A small roller presses a hot film seam by its own weight. It hangs between two of these arms, one at each end of its axle, and follows the seam up and down.

From the pivot's axis:

- Pivot: shoulder screw, 15.94 mm in diameter, 16 mm long.
- Axle: centre 55 mm along and 5.5 mm up; end face tapped M12, clamped against the arm by another such shoulder screw. The axle is 111 mm long, and the shoe between the arms, which carries the pivots and stops, is 110 mm wide, so neither arm can slide off its stop.
- Stop: the head of an M5 cap screw, 8.5 mm across and 5 mm high, fixed 22 mm along. It must limit the swing while letting the axle drop at least 5 mm.
- The film lies 15 mm below the pivot; the arm must not touch it.
- Load: 8 N per arm. Hot air at 250 °C blows nearby.
- 80 a year.

Eight newtons ask for no strength; heat and the three fixed points shape this arm. It is flat stainless 304, laser-cut.

Its thickness is 5 mm, like the height of the stop screw's head, which therefore sits inside the arm's own hole. That hole is 13 mm wide, so the 8.5 mm head has 2.25 mm each way. At a radius of 22 mm this allows 5.9 degrees, or about 5.6 mm at the axle.

The pivot hole is 16.2 mm for a free swing. The axle's hole is 12.3 mm, so the M12 thread passes and the screw's shoulder clamps the arm.

The outline runs round both ends, with a radius of 13 mm at the pivot and 15 mm at the axle. The pivot end clears the film by only 2 mm, which limits how far the seam may rise.

CAD program (CadQuery, mm):

```python
"""Lap arm."""

import math
import cadquery as cq

PIN_D = 16
PIN_THREAD = 12
BACKING_Z = 1490
LAP_ARM = 55
LAP_ARM_T = 5
SEAM_D = 41
LAP_STOP, LAP_STOP_D = 22, 13  # a screw head in a wider hole limits each arm's swing
SHOE_Z = BACKING_Z + 15
LAP_AXLE_RISE = BACKING_Z + SEAM_D / 2 - SHOE_Z


def wrap(r0, r1, length, drop=0):
    """The outline round two circles: one at the origin, one at (length, drop)."""
    way, lean = math.atan2(drop, length), math.acos((r0 - r1) / math.hypot(length, drop))
    up, down = way + lean, way - lean

    def near(angle):
        return r0 * math.cos(angle), r0 * math.sin(angle)

    def far(angle):
        return length + r1 * math.cos(angle), drop + r1 * math.sin(angle)

    return (
        cq.Workplane("XY")
        .moveTo(*near(up))
        .threePointArc(near(way + math.pi), near(down))
        .lineTo(*far(down))
        .threePointArc(far(way), far(up))
        .close()
    )


piece = wrap(13, 15, LAP_ARM, LAP_AXLE_RISE).extrude(LAP_ARM_T)
for at, d in (((0, 0), PIN_D + 0.2), ((LAP_STOP, 0), LAP_STOP_D), ((LAP_ARM, LAP_AXLE_RISE), PIN_THREAD + 0.3)):
    piece = piece.faces(">Z").workplane(origin=(0, 0, 0)).pushPoints([at]).hole(d)

result = piece
```
